- Holds a 1250 A joint together by force; the current runs through copper parts around it.
- Datum: the face of a bushing's flat contact, 32 mm across, with an M16 × 2 hole 29 mm deep.
- Outward from the datum come a copper ring (bore 21.5 mm, 0 to 20 mm) that this part must centre, a copper palm (slot 14 mm wide, 20 to 37 mm), washers, and an M12 nut ending at 57 mm.
- Past the nut, a plug with an M12 × 1.75 thread 24 mm deep screws on until it meets the nut. At least 18 mm should engage.
- Tightening: 40 N·m into the bushing, 50 N·m on the nut, 35 N·m on the plug.
- Only the fitter's 18 mm spanner for the nut is at hand.
- Quantity: 12,000 a year.

The nut pulls 50/(0.2 × 0.012) = 21 kN, which is 250 MPa on an M12 thread's 84 mm². Boron steel hardened to class 10.9 yields at about 900 MPa, so M12 is ample. At this volume cold heading and thread rolling suit a part that is thin at one end and thick in the middle.

- A 21 mm round collar, 3 mm thick, seats on the contact and centres the copper ring.
- Behind it an 18 mm hexagon takes the nut's spanner. Its corners stay within the collar's circle, so the ring slides over.
- An 8 mm cone leads from hexagon to shank and guides the ring on. It ends at 18 mm, inside the ring.
- The M16 end is 28 mm long, 1 mm short of the hole's floor. A 13 mm undercut beneath the collar lets it screw right home.
- The M12 end reaches 77 mm, so 20 mm enters the plug.

The part in CadQuery (millimetres):

```python
"""Stud. The bushing's contact face is at z = 0; outward from it is -z, and the M16 end points to +z."""

import cadquery as cq

M16 = 16
M16_L = 28
CHAMFER = 1
M12 = 12
STUD_L, STUD_COLLAR_D, STUD_COLLAR_T, STUD_HEAD_L, STUD_CONE_L = 105, 21, 3, 10, 8
RELIEF_D, RELIEF_L = 13, 4  # undercut to DIN 76's diameter, so that the M16 end screws right home
NUT_AF = 18

big, small, collar, tip = M16 / 2, M12 / 2, STUD_COLLAR_D / 2, M16_L - STUD_L

# the collar seats on the bushing's contact at z = 0 and centres the copper ring
stud = (
    cq.Workplane("XZ")
    .polyline([
        (0, tip), (small, tip), (small, -STUD_HEAD_L - STUD_CONE_L), (collar, -STUD_HEAD_L), (collar, 0),
        (RELIEF_D / 2, 0), (RELIEF_D / 2, RELIEF_L), (big, RELIEF_L), (big, M16_L), (0, M16_L),
    ])
    .close()
    .revolve(360, (0, 0, 0), (0, 1, 0))
    .faces("<Z or >Z")
    .edges()
    .chamfer(CHAMFER)
)

around_hexagon = (
    cq.Workplane("XY", origin=(0, 0, -STUD_COLLAR_T))
    .circle(STUD_COLLAR_D)
    .polygon(6, NUT_AF, circumscribed=True)
    .extrude(-STUD_HEAD_L - STUD_CONE_L)
    .rotate((0, 0, 0), (0, 0, 1), 30)
)

result = stud.cut(around_hexagon)
```
